To keep radio noise in, the steel top of a server power supply must touch the roof of its bay through springs, two per unit and 100,000 a year. Each sits on a bridge of 0.8 mm sheet, 9.0 mm long in the sliding direction, between a 1.0 mm slot in front and a 1.8 mm slot behind, both 12.2 mm wide. The roof passes 1.5 mm above the bridge's upper face, and an insulating film, which covers live parts, lies 0.08 mm under the bridge. The spring must go on without tools or fasteners, survive repeated sliding in and out, and add only a few newtons to the push.

Contact, springiness and a hold on the bridge can all come from one strip, so I form it from phosphor bronze, 0.08 mm thick, on a multi-slide.

It bows to about 2.3 mm above the bridge, so the roof presses it down by 0.8. Over a span of 8.6 mm that bends it to about 580 MPa, near the limit for hard bronze, and recovery has to be tested. At 0.1 mm thickness the stress would be 720 MPa.

A 0.5 mm slit makes two fingers, joined at the rear leg, that follow an uneven roof separately. Each presses with about 1.6 N.

The legs lean 20 degrees, bear on the bridge's upper edges and end in hooks that reach about 1.8 mm under it. Pressing the bow spreads each leg by roughly 0.3 mm, so the hooks stay engaged. Unpressed, they lie flat and just fill the 0.08 mm above the film. But the pressed bow also tilts the legs, by about 3 x 0.8 / 8.6 = 0.28 radians, and that pushes the hooks' tips some 0.5 mm down into the film. The part as drawn fails there, and rounding alone can't cure it, as the edges are only 0.08 mm thick. The film must be lowered to 0.08 + 0.5 = about 0.6 mm under the bridge. That leaves 0.15 mm between it and the live heat sink below, and the side liner that rises to it must be cut 0.3 mm lower. The hooks' edges must still be rounded, and the film's wear over the live parts has to be tested.

CAD program (CadQuery, mm):

```python
"""Grounding spring. About the middle of the bridge between its two slots, z = 0 on the bridge's upper face, +y to the rear."""

from math import cos, radians, tan
import cadquery as cq

T = 0.8  # sheet
BRIDGE = 9
FINGER_W, FINGER_T, FINGER_BOW, FINGER_SLIT = 11.6, 0.08, 2.4, 0.5
FINGER_HOOK, FINGER_R, FINGER_LEAN = 2.2, 0.2, 20  # the hooks under the bridge, and the legs that bear on its edges


def bent(points, t, r):
    """Section of a bent sheet, from the corners of its middle line and one inside radius for each bend."""
    corners = [cq.Vector(*p) for p in points]
    rights = [(b - a).normalized().cross(cq.Vector(0, 0, 1)) for a, b in zip(corners, corners[1:])]
    mitres = [(a + b) * (t / 2 / (1 + a.dot(b))) for a, b in zip(rights[:1] + rights, rights + rights[-1:])]
    skins = [[(p + m * side).toTuple() for p, m in zip(corners, mitres)] for side in (1, -1)]
    section = cq.Sketch().polygon([*skins[0], *skins[1][::-1], skins[0][0]])
    for n, radius in enumerate(r, 1):
        outer, inner = skins if rights[n - 1].cross(rights[n]).z > 0 else skins[::-1]
        section = section.reset().vertices(cq.NearestToPointSelector(inner[n])).fillet(radius)
        section = section.reset().vertices(cq.NearestToPointSelector(outer[n])).fillet(radius + t)
    return section.reset()


m, lean, knee = FINGER_T / 2, radians(FINGER_LEAN), 0.6
under, crown = -T - m, FINGER_BOW - m
foot, shoulder = (BRIDGE / 2 + m / cos(lean) - z * tan(lean) for z in (under, knee))
half = [(shoulder, knee), (foot, under), (foot - FINGER_HOOK, under)]
section = bent(
    [*[(-y, z) for y, z in half[::-1]], (0, crown + 1.2), *half], FINGER_T, [FINGER_R, 1, 6, 1, FINGER_R]
)
slit = cq.Workplane("XY", origin=(0, -BRIDGE, -2 * T)).box(
    FINGER_SLIT, BRIDGE + BRIDGE / 2 - 0.65, 2 * T + 2 * FINGER_BOW, centered=(True, False, False)
)
spring = (
    cq.Workplane("YZ", origin=(-FINGER_W / 2, 0, 0))
    .placeSketch(section)
    .extrude(FINGER_W)
    .cut(slit)
)

result = spring
```
